Please design the panel under the fixed seat section of an upholstered bed deck, 4,000 a year.

Datum: the thigh hinge axis (x = 0, z = 0, x toward the foot) and the bed's centre line.

- It lies, over a 1 mm lining, on 30 mm steel tubes that run lengthwise at y = 0, ±433 and ±683, with their tops at z = 15.
- M6 screws come up through the tubes at x = -320 and -100, y = ±433.
- A control box hangs below on 4.2 mm tapping screws at x = -310 and -90, y = 216. A power supply does so at x = -292 and -108, y = -216.
- Foam is glued on top, and cloth is stapled underneath along the edges.
- The padded section is 1,438 mm wide inside its cloth. At the panel's height it runs from x = -397 to -13.

A person may put 1,200 N midway between two tubes.

The panel must take glue, staples and tapping screws, and span 433 mm, so it is 12 mm plywood, 370 x 1,416 mm. 1,200 N midway gives 1,200 x 0.433 / 4 = 130 Nm. Over the full 370 mm that is 130,000 / (370 x 12² / 6) = 15 MPa, which plywood carries.

The edge stays 11 mm inside the cloth on both sides and at the free end, so foam and not wood forms the rounded edge. At the fold it stops at x = -16, close to the cloth, to support the pad there.

Four 7.5 mm holes take pronged M6 T-nuts from above. Their 9 mm barrels stay within the thickness, and the foam covers their flanges. Four 3 mm pilot holes mark and guide the screws for box and supply. All edges are straight, so the panel is sawn, then drilled in a jig, and needs no router.

CAD program (CadQuery, mm):

```python
"""Seat board."""

from math import cos, radians, tan
import cadquery as cq

CLOTH = 1
BOARD_T = 12
TUBE = 30
WIDE = 60
PLATE = 4
LUG_L = 45
THIGH_LUG_T = 5
FLANGE = 3
T_NUT_D = 7.5
PILOT = 3
STAGGER, THIGH_STAGGER = PLATE + FLANGE, THIGH_LUG_T + FLANGE  # from one frame's tube to the next across a hinge
SEAT_Y = (-433, 0, 433)
HIP_TUBE_X = (50, 130)
DECK_W = 1440
DECK_TOP = 62
PILLOW_L, BACK_L, HIP_L, SEAT_L, THIGH_L, FOOT_L = 182, 503, 166, 398, 304, 395
BACK_MAX = 60
PILLOW_MAX = 40
THIGH_MAX = 40
EDGE_R = 19
UNDER_R = 7
FOLD_R = 2
FOLD_GAP = 1.5
BOARD_INSET = 11
BOARD_Z = TUBE / 2 + CLOTH
PAD_Z = BOARD_Z + BOARD_T
COVER_TOP = DECK_TOP - CLOTH
PILLOW_LEAN, BACK_LEAN, THIGH_LEAN = (most / 2 + 1 for most in (PILLOW_MAX, BACK_MAX, THIGH_MAX))
SECTIONS = {"Pillow": (-PILLOW_L, 0, None, PILLOW_LEAN), "Back": (-BACK_L, 0, PILLOW_LEAN, BACK_LEAN),
            "Hip": (0, HIP_L, BACK_LEAN, 0), "Seat": (-SEAT_L, 0, None, THIGH_LEAN),
            "Thigh": (0, THIGH_L, THIGH_LEAN, 0), "Foot": (0, FOOT_L, 0, None)}
BACK_Y = 515
BACK_MID_X = -278
BACK_LOW_X = -65
BACK_TOP_X = -BACK_L + LUG_L + WIDE / 2
PILLOW_Y, THIGH_Y, FOOT_Y = BACK_Y + STAGGER, SEAT_Y[-1] + THIGH_STAGGER, SEAT_Y[-1] + 2 * THIGH_STAGGER
HOOP_Y = 380
HOOP_X = (257, 418)
HOOP_BEND = 15
MOUNT_W = 40
MOUNT_BOSS = 14.5
MOUNT_Y = HOOP_Y - HOOP_BEND - MOUNT_W / 2 - 0.5
MOTOR_AT, MOTOR_SCREW = {"Back": (-170, 110), "Foot": (340, 0)}, 36
BOX_AT, SUPPLY_AT, SUPPLY_SCREW = (-200, 216), (-200, -216), 92
BOX_SCREW = 110
SIDES = (-1, 1)


def both(xs, y):
    return [(x, side * y) for side in SIDES for x in xs]


FIXINGS = {"Pillow": both((-90, -140), PILLOW_Y), "Back": both((-170, -350), BACK_Y) + both((BACK_LOW_X, BACK_MID_X, BACK_TOP_X), 200),
           "Hip": both(HIP_TUBE_X, 600), "Seat": both((-320, -100), SEAT_Y[-1]), "Thigh": both((70, 190), THIGH_Y), "Foot": both((70, 200), FOOT_Y)}
MOUNT_SCREWS = both((HOOP_X[0] - MOUNT_BOSS, HOOP_X[0] + MOUNT_BOSS), MOUNT_Y)
MOTOR_BOLTS = {name: [(x, y + side * MOTOR_SCREW) for side in SIDES] for name, (x, y) in MOTOR_AT.items()}
T_NUTS = {name: places + MOTOR_BOLTS.get(name, []) for name, places in FIXINGS.items()}
PILOTS = {"Seat": [(x + side * reach, y) for (x, y), reach in ((BOX_AT, BOX_SCREW), (SUPPLY_AT, SUPPLY_SCREW)) for side in SIDES]}


def outline(section, grow):
    """A section's side view, grow outside its borders' inner face: bottom and top corner at the head end, then top and bottom at the foot end."""
    start, end, *leans = SECTIONS[section]
    ends = []
    for x, lean, inward in zip((start, end), leans, (1, -1)):
        radii, gap = ((UNDER_R, EDGE_R), 0) if lean is None else ((FOLD_R, FOLD_R), FOLD_GAP if lean else CLOTH / 2)
        a = radians(lean or 0)
        ends.append([(x + inward * (z * tan(a) + (CLOTH + gap - grow) / cos(a)), z, r + grow) for z, r in zip((BOARD_Z - grow, COVER_TOP + grow), radii)])
    return ends[0] + ends[1][::-1]


def extent(section, z, grow=0):
    """Where that outline lies at height z, at the head end and at the foot end."""
    c = outline(section, grow)
    share = (z - c[0][1]) / (c[1][1] - c[0][1])
    return [low[0] + (high[0] - low[0]) * share for low, high in ((c[0], c[1]), (c[3], c[2]))]


BOARD_Y = DECK_W / 2 - CLOTH - BOARD_INSET


def board_span(section):
    """Where two square ends meet, the boards stay a finger's width apart."""
    insets = [2.5 if lean else BOARD_INSET for lean in SECTIONS[section][2:]]
    return [round(x + inward * inset) for x, inward, inset in zip(extent(section, PAD_Z), (1, -1), insets)]


section = "Seat"

start, end = board_span(section)
pilots = PILOTS.get(section, []) + (MOUNT_SCREWS if section == "Foot" else [])
part = (
    cq.Workplane("XY", origin=((start + end) / 2, 0, BOARD_Z))
    .box(end - start, 2 * BOARD_Y, BOARD_T, centered=(True, True, False))
    .faces(">Z").workplane(origin=(0, 0, 0))
)
for places, d in ((T_NUTS[section], T_NUT_D), (pilots, PILOT)):
    if places:
        part = part.pushPoints(places).hole(d)

result = part
```
